A swinging lever has to push a straight slider in a bottle gripper, and this small piece goes between them.

The lever ends in a vertical steel stub, 3.9 mm in diameter and 6 mm long, below a flat boss. The slider is a steel bar 13 mm wide. Its top lies 3.5 to 3.9 mm under the boss, as the lever floats, and it has a groove 7 mm wide and 3.2 mm deep square to its travel. The stub moves on a 23.5 mm radius through 31°, so it shifts along the groove while it turns, from 0.5 to 3.3 mm off the bar's middle.

The push reaches 150 N. There is no grease, only hot water and disinfectant up to 85 °C. Backlash along the slider's travel should stay near 0.25 mm. We build 300 grippers a year with one each.

The stub turns and slides at once. Run directly in the groove, it would touch on a line. A block lets it turn in a bore and slide on flats.

I choose PPS-GF40, which bears the load and hot water; its dry wear against steel is still to be tested. The piece is an 11 mm turned disc, 3 mm thick, with a 3 mm deep key milled under it. The key is 6.85 mm wide, so it has 0.15 mm of play in the groove. The bore is 4 mm and adds 0.1 mm.

Each flat is 8.6 mm long. At worst 7.5 mm of that length and 2.1 mm of its depth bear in the groove, so 150 N gives 150/(7.5 × 2.1) = 9.5 MPa.

The disc above the key is wider than the groove and keeps the key off its floor. It fills 3 of the 3.5 to 3.9 mm under the boss, so the block is trapped without a fastener and lifts out when the lever comes off.

CAD program (FreeCAD, mm):

```python
"""Drive block."""

import FreeCAD as App
import Part
from FreeCAD import Vector

GUIDE_PLAY = 0.15  # of the slider in its guides and round the drive block's key
GROOVE_W = 7
AXLE_END_D = 4
DRIVE_D = 11
DRIVE_T = 3
DRIVE_KEY = 3  # it slides in the slider's groove
KEY_W = GROOVE_W - GUIDE_PLAY

base = Vector(0, 0, -DRIVE_KEY)
block = Part.makeCylinder(DRIVE_D / 2, DRIVE_KEY + DRIVE_T, base)

# the key is left standing between two flats
for y in (KEY_W / 2, -KEY_W / 2 - DRIVE_D):
    block = block.cut(
        Part.makeBox(2 * DRIVE_D, DRIVE_D, DRIVE_KEY, Vector(-DRIVE_D, y, -DRIVE_KEY))
    )

block = block.cut(Part.makeCylinder(AXLE_END_D / 2, DRIVE_KEY + DRIVE_T, base))

result = block.removeSplitter()
Part.show(result)
```
